This part joins a drone's forearm to the servo that bends its wrist. Distances run backward from the bend axis, along the forearm. The forearm tube, 30 mm outside and 27 mm inside, ends at 77 mm. At 102 mm it has a 3.4 mm cross hole, whose left end, looking forward, is tilted 35° up from the bend axis; a plug bonded inside keeps a bolt there from crushing the tube. The servo is 44 mm wide along the axis and 36 mm high, and its flat tail is at 58 mm. Each side has M2.5 threads, 5 mm deep, at 24 and 40 mm, 11 mm above and below centre. A 6.5 mm cable comes through the tube to the tail, and a 4 mm cable leaves the servo's top at 32 mm and runs forward. The servo's side arms sweep back to 15 mm. At full bend the hand's rim comes within 29 mm of the centre line, at about 24 mm. The joint carries 14 N m for a moment. Ten are needed a year.

A round tube has to become a rectangular pocket within a short length, with a cable way between. That suits powder printing in PA12. The outside blends from a 37 mm circle to a rounded 51 × 47 mm mouth. It stops 19 mm behind the axis, clear of the sweeping arms, and its half height there is about 24 mm, clear of the rim.

The pocket holds 39 mm of the servo with 0.15 mm of room a side. Its top and bottom take the torque, so the small screws needn't: 14 N m over that length presses at about 2 MPa. Eight M2.5 screws keep the servo in, their heads partly sunk in the sides.

The tube is bonded 56 mm deep and secured by an M3 cross bolt. A 27 mm passage leads the first cable to the tail. An 8 mm notch in the top lets the second one out.

CAD program (CadQuery, mm):

```python
"""Wrist socket."""

import math
import cadquery as cq

GLUE_GAP = 0.4  # on the diameter: a bond line of 0.2
LEAD_IN = 0.6
CLEAR = {2.5: 2.8, 3: 3.4, 4: 4.5, 5: 5.5}
COUNTERBORE = {2.5: 5.4, 3: 6.4, 4: 7.8}
WRIST_CABLE = 4
ARM_TUBE_D, ARM_TUBE_WALL = 30, 1.5
CROSS_BOLT_SEAT = 17.5
SOCKET_ROWS = [(-133, 18.5, 18.5, 2), (-112, 20, 20.5, 2), (-85, 23, 24, 2.6), (-58, 25.5, 26, 3.6), (-19, 25.5, 23.5, 4.5)]  # x, half width, half height, fullness
TUBE_END, WRIST_BOLT, WRIST_BOLT_TILT = -77, -102, 35
BEND_TAIL = -58
BEND_W = 44
BEND_H = 36
BEND_EDGE = 4
BEND_SCREWS = [(x, z) for x in (-24, -40) for z in (11, -11)]
BEND_SCREW_SEAT, BEND_CABLE_X = 24, -32


def oval(x, w, h, fullness=2):
    """A closed section across x; fullness 2 is an ellipse, 4 a rounded square."""
    points = []
    for k in range(20):
        c, s = math.cos(k * math.pi / 10), math.sin(k * math.pi / 10)
        reach = (abs(c) ** fullness + abs(s) ** fullness) ** (-1 / fullness)
        points.append(cq.Vector(x, w * reach * s, -h * reach * c))
    return cq.Wire.assembleEdges([cq.Edge.makeSpline(points, periodic=True, parameters=list(range(21)))])


mouth, end = SOCKET_ROWS[0][0], SOCKET_ROWS[-1][0]
tilt = math.radians(WRIST_BOLT_TILT)
across = cq.Plane(origin=(WRIST_BOLT, 0, 0), xDir=(1, 0, 0), normal=(0, math.cos(tilt), math.sin(tilt)))

body = cq.Workplane(obj=cq.Solid.makeLoft([oval(*row) for row in SOCKET_ROWS]))

# the glued tube's seat, with a lead-in chamfer at its mouth, and the narrower bore behind it
seat_r = (ARM_TUBE_D + GLUE_GAP) / 2
inner_r = ARM_TUBE_D / 2 - ARM_TUBE_WALL
tube_bore = (
    cq.Workplane("XY")
    .polyline([
        (mouth, 0),
        (mouth, seat_r + LEAD_IN),
        (mouth + LEAD_IN, seat_r),
        (TUBE_END, seat_r),
        (TUBE_END, inner_r),
        (BEND_TAIL, inner_r),
        (BEND_TAIL, 0),
    ])
    .close()
    .revolve(360, (0, 0, 0), (1, 0, 0))
)
body = body.cut(tube_bore)

# the pocket's top and bottom take the servo's torque
pocket = (
    cq.Workplane("YZ", origin=(BEND_TAIL, 0, 0))
    .rect(BEND_W + 0.3, BEND_H + 0.3)
    .extrude(end - BEND_TAIL)
    .edges("|X")
    .fillet(BEND_EDGE)
)
body = body.cut(pocket)

# the cable's way over the servo
cable_x = BEND_CABLE_X - WRIST_CABLE
cable_way = (
    cq.Workplane("XY", origin=(cable_x, 0, 0))
    .box(end - cable_x, 2 * WRIST_CABLE, BEND_H, centered=(False, True, False))
)
body = body.cut(cable_way)

body = body.cut(cq.Workplane(across).circle(CLEAR[3] / 2).extrude(30, both=True))
body = body.cut(cq.Workplane("XZ").pushPoints(BEND_SCREWS).circle(CLEAR[2.5] / 2).extrude(30, both=True))
for s in (1, -1):
    bolt_seat = (
        cq.Workplane(across)
        .workplane(offset=s * CROSS_BOLT_SEAT)
        .circle((COUNTERBORE[4] + 2) / 2)
        .extrude(s * (30 - CROSS_BOLT_SEAT))
    )
    screw_seats = (
        cq.Workplane("XZ", origin=(0, s * BEND_SCREW_SEAT, 0))
        .pushPoints(BEND_SCREWS)
        .circle(COUNTERBORE[2.5] / 2)
        .extrude(-s * (30 - BEND_SCREW_SEAT))
    )
    body = body.cut(bolt_seat).cut(screw_seats)

result = body
```
